- Holds a water tank's drain hose upright, so that its open end stays above the water. To empty the tank, about once a week, the user pulls the hose away from the wall by hand and lowers it.
- Datum: a point on the tank's flat back, 197 mm above the bench. The water stands at about 180 mm.
- Tank wall: polypropylene, 3 mm thick, leaning out 5.5° toward the top. It may be drilled, and its inside can be reached during assembly.
- Hose: soft silicone, 16 mm outside and 12 mm bore, running up parallel to the wall. It comes from a nozzle whose axis is 26.6 mm off the wall.
- A skirt overhangs the place: its lower edge is 16 mm above the datum, measured up the wall, and 15.8 mm off the wall.
- Loads: hose and water weigh about 0.6 N; pulling the hose out takes an estimated 12 N.
- Splashes of water and ethanol.
- 5,000 a year.

An open ring on a short stem lets the hose go in and out with one hand. The ring's 15 mm bore squeezes the 16 mm hose enough to stop it sliding down. The mouth narrows to 11 mm, so the soft hose has to flatten to pass, and flares outward to guide it in.

The ring's centre is 26.6 mm off the wall, level with the nozzle. The hose then clears the skirt by 26.6 - 8 - 15.8 = 2.8 mm. The clip is 14 mm high, so it ends 9 mm below the skirt.

One M3 screw and nut hold the foot. The hole is 15 mm to one side, where a screwdriver passes the ring, and it lies above the water, so it needs no seal. A 12 N pull bends the 3 mm foot at the hole: 12 x 15 / 14.9 mm³ = 12 MPa, well under PP's yield of about 30.

PP also stands the weekly flexing and the ethanol. The profile is moulded with its parting line at mid-height and 0.6° of draft each way; a side pin forms the screw hole.

CAD program (build123d, mm):

```python
"""Hose clip. The origin is the datum on the tank's wall; z points straight off the wall, y up it."""

from build123d import *

WALL = 3
CLIP_EAR = 15
GASKET_GAP = 1.6
ELBOW_H = 25
CLIP_BORE = 15
CLIP_MOUTH = 11
CLIP_H = 14
CLIP_REACH = ELBOW_H + GASKET_GAP

r, mouth = CLIP_BORE / 2, CLIP_MOUTH / 2
with BuildPart() as clip:
    with BuildSketch(Plane.XZ) as plan:
        with Locations((-6, 0)):
            Rectangle(CLIP_EAR + 12, WALL, align=Align.MIN)
        Rectangle(WALL + 1, CLIP_REACH, align=(Align.CENTER, Align.MIN))
        with Locations((0, CLIP_REACH)):
            Circle(r + 2)
            Circle(r, mode=Mode.SUBTRACT)
            Polygon((-mouth, 0), (mouth, 0), (mouth, 6.3), (mouth + 3, 10.5), (-mouth - 3, 10.5), (-mouth, 6.3), align=None, mode=Mode.SUBTRACT)
    extrude(amount=CLIP_H / 2, both=True, taper=0.6)
    with Locations((CLIP_EAR, 0)):
        Cylinder(1.7, 3 * WALL, mode=Mode.SUBTRACT)

result = clip.part
```
